A robot's elbow motor hangs in an opening in the upper arm and drives a belt. Design what holds it and lets the belt be tightened; 400 a year.

Origin: the opening's centre on its machined seat; +x points along the belt to the elbow. The opening is 68 along x and 64 across. M4 threads stand at (±13, ±38), used with Ø9 washers. A wall surrounds the seat at R49, with bosses of radius 4.5 at (0, ±49.5) and (−49.5, 0).

The motor is 60 square, with a Ø50 pilot 2.5 high. Its 7 mm flange has four Ø5.5 holes on Ø70 at 45°, for M5 × 12 screws put in from the motor's side. Its face lies level with the seat, its body goes down the opening, and its shaft points out.

It must shift 1.5 mm each way along x. A jack screw pushes toward −x at y = 0, 3.5 above the seat. Allow 110 N of belt pull, 23.5 mm above the seat.

With the motor's face level with the seat, a flat plate can lie on both. The motor's screws come from below, so the plate itself has to carry the threads. Steel S235, 6 mm thick, gives the M5 × 12 screws 5 mm of grip behind the motor's flange. It also gives the jack screw an edge to push on. The blank is laser-cut, its threads are drilled and tapped in a jig, and it is zinc-plated.

The walls and bosses shape the outline. It is a Ø92 disc, which still clears the R49 wall by 1.5 when shifted fully. Flats at y = ±43.5 and x = −42 keep the same 1.5 from the three bosses.

Four slots, 4.5 wide, run along the belt and give the ±1.5 of travel. The washers, reaching y = 42.5, stay fully on the plate. The pilot hole is Ø50.3: it centres the motor, while the belt sets its final place.

The part in build123d (millimetres):

```python
"""J3 motor plate."""

import math
from functools import cache
from typing import NamedTuple
from build123d import *

UP = Plane((0, 0, 0), (1, 0, 0), (0, 0, 1))
LEAD_IN = 0.5
PITCH = {2: 0.4, 3: 0.5, 4: 0.7, 5: 0.8, 6: 1, 12: 1}
CLEARANCE = {2: 2.4, 3: 3.4, 4: 4.5, 5: 5.5, 6: 6.6, 8: 9}


def sin(a):
    return math.sin(math.radians(a))


def cos(a):
    return math.cos(math.radians(a))


def tan(a):
    return math.tan(math.radians(a))


def bolt_circle(d, count, at=(0, 0), start=None):
    start = 180 / count if start is None else start
    return [(at[0] + d / 2 * cos(start + k * 360 / count), at[1] + d / 2 * sin(start + k * 360 / count)) for k in range(count)]


def both_sides(*spots):
    return [(u, k * v) for u, v in spots for k in ((1, -1) if v else (1,))]


class Motor(NamedTuple):
    """An AC servo motor. z = 0 is the mounting face, the shaft points to +z, the sockets lie on the +x side."""
    frame: float
    flange: float
    stator: float
    brake: float
    encoder: float
    cap: float  # diameter of the encoder
    pilot: float
    circle: float
    screw: int
    shaft: float
    reach: float
    rear: bool = False  # the sockets face the rear
    on_cap: bool = False  # they sit on the encoder, and not on the brake
    seal: tuple = ()  # its shaft seal, where it works into a reducer's grease


MOTOR200 = Motor(60, 7, 47, 28, 22, 44, 50, 70, 5, 14, 30, True, True)
ORING_GROOVE = (2, 1.15)
PLATE60 = 6
TRAVEL = 1.5
J3_SLOTS = both_sides((-13, 38), (13, 38))
NOTCH = 3
NOTCH_DEPTH = 4
PLATE3_D = 92
PLATE3_HALF = 43.5
PLATE3_BACK = 42


class Seat(NamedTuple):
    """A bore from top down to floor, opened from the diameter that is already there."""
    d: float
    top: float
    floor: float
    rough: float
    at: tuple = (0, 0)
    fit: bool = False  # H7, with a lead-in


class Groove(NamedTuple):
    """An O-ring's groove in the wall of a bore."""
    d: float
    middle: float


class Pocket(NamedTuple):
    outline: Sketch
    top: float
    floor: float


class Notch(NamedTuple):
    """A slot as wide as its cutter, which comes in from the open end."""
    open_end: tuple
    end: tuple
    top: float


class Holes(NamedTuple):
    spots: list
    d: float
    top: float
    depth: float
    kind: str = "drill"  # or tap, ream, flat (a counterbore)

    @property
    def drilled(self):
        """The drill's diameter, and the depth of its full diameter."""
        if self.kind == "tap":
            return round(self.d - PITCH[self.d], 1), self.depth + 2 * PITCH[self.d]
        return (self.d - 0.2, self.depth + 1) if self.kind == "ream" else (self.d, self.depth)


def turn(points, plane=UP, mode=Mode.ADD):
    """Revolves (radius, height) corners about the plane's normal."""
    with BuildSketch(Plane(plane.origin, plane.x_dir, -plane.y_dir)) as section:
        Polygon(*points, align=None)
    revolve(section.sketch, Axis(plane.origin, plane.z_dir), mode=mode)


def rod(plane, spots, d, low, high, mode=Mode.ADD):
    with Locations(*[plane.location * Pos(*spot, low) for spot in spots]):
        Cylinder(d / 2, high - low, align=(Align.CENTER, Align.CENTER, Align.MIN), mode=mode)


def slab(plane, outline, low, high, mode=Mode.ADD, taper=0):
    with BuildPart() as prism:
        extrude(outline, high - low, taper=taper)
    add(plane.offset(low) * (prism.part if prism.part.center().Z > 0 else prism.part.mirror(Plane.XY)), mode=mode)


def rectangle(u, v, r=0):
    """From u[0] to u[1] and from v[0] to v[1]."""
    with BuildSketch() as sketch:
        with Locations((sum(u) / 2, sum(v) / 2)):
            RectangleRounded(u[1] - u[0], v[1] - v[0], r) if r else Rectangle(u[1] - u[0], v[1] - v[0])
    return sketch.sketch


def machine(plane, features):
    """Cuts seats, grooves, pockets, notches and holes into the piece from one side."""
    for f in features:
        if isinstance(f, Pocket):
            slab(plane, f.outline, f.floor, f.top + 0.01, Mode.SUBTRACT)
        elif isinstance(f, Notch):
            with BuildSketch(mode=Mode.PRIVATE) as slot:
                SlotCenterPoint((Vector(f.open_end) + Vector(f.end)) / 2, f.end, NOTCH)
            slab(plane, slot.sketch, f.top - NOTCH_DEPTH, f.top + 0.01, Mode.SUBTRACT)
        elif isinstance(f, Groove):
            rod(plane, [(0, 0)], f.d + 2 * ORING_GROOVE[1], f.middle - ORING_GROOVE[0] / 2, f.middle + ORING_GROOVE[0] / 2, Mode.SUBTRACT)
        elif isinstance(f, Seat):
            r, lead = f.d / 2, LEAD_IN * f.fit
            mouth = [(r, f.top - lead), (r + lead, f.top), (r + lead, f.top + 0.01)] if lead else [(r, f.top + 0.01)]
            turn([(0, f.floor), (r, f.floor), *mouth, (0, f.top + 0.01)], Plane(plane.location * Pos(*f.at)), Mode.SUBTRACT)
        else:
            (d, deep), point = f.drilled, 0 if f.kind == "flat" else f.drilled[0] / 2 * tan(20)
            steps = [(f.d / 2, -f.depth), (d / 2, -f.depth)] if deep > f.depth else []
            with BuildPart() as hole:
                turn([(0, 0.01), (f.d / 2, 0.01), *steps, (d / 2, -deep), (0, -deep - point)])
            with Locations(*[plane.location * Pos(*spot, f.top) for spot in f.spots]):
                add(hole.part, mode=Mode.SUBTRACT)


def plate3_outline(grow=0, travel=0):
    with BuildSketch() as outline:
        SlotCenterToCenter(2 * travel, PLATE3_D + 2 * grow) if travel else Circle(PLATE3_D / 2 + grow)
        add(rectangle((-PLATE3_BACK - grow - travel, PLATE3_D), (-PLATE3_HALF - grow, PLATE3_HALF + grow)), mode=Mode.INTERSECT)
        fillet(outline.vertices(), 8 + grow)
    return outline.sketch


def flat_plate(outline, t, holes):
    with BuildPart() as plate:
        slab(UP, outline, 0, t)
        machine(UP, holes)
    return plate.part


def slotted(outline, motor, slots, way=0):
    """A motor plate's blank: the motor's pilot at the origin, and slots along the belt."""
    with BuildSketch() as blank:
        add(outline)
        Circle(motor.pilot / 2 + 0.15, mode=Mode.SUBTRACT)
        with Locations(*slots):
            SlotCenterToCenter(2 * TRAVEL, CLEARANCE[4], rotation=way, mode=Mode.SUBTRACT)
    return blank.sketch


def motor_taps(motor, t):
    return [Holes(bolt_circle(motor.circle, 4), motor.screw, t, t + 2, "tap")]


def j3_plate_blank():
    return slotted(plate3_outline(), MOTOR200, J3_SLOTS)


@cache
def make_j3_motor_plate():
    return flat_plate(j3_plate_blank(), PLATE60, motor_taps(MOTOR200, PLATE60))


result = make_j3_motor_plate()
```
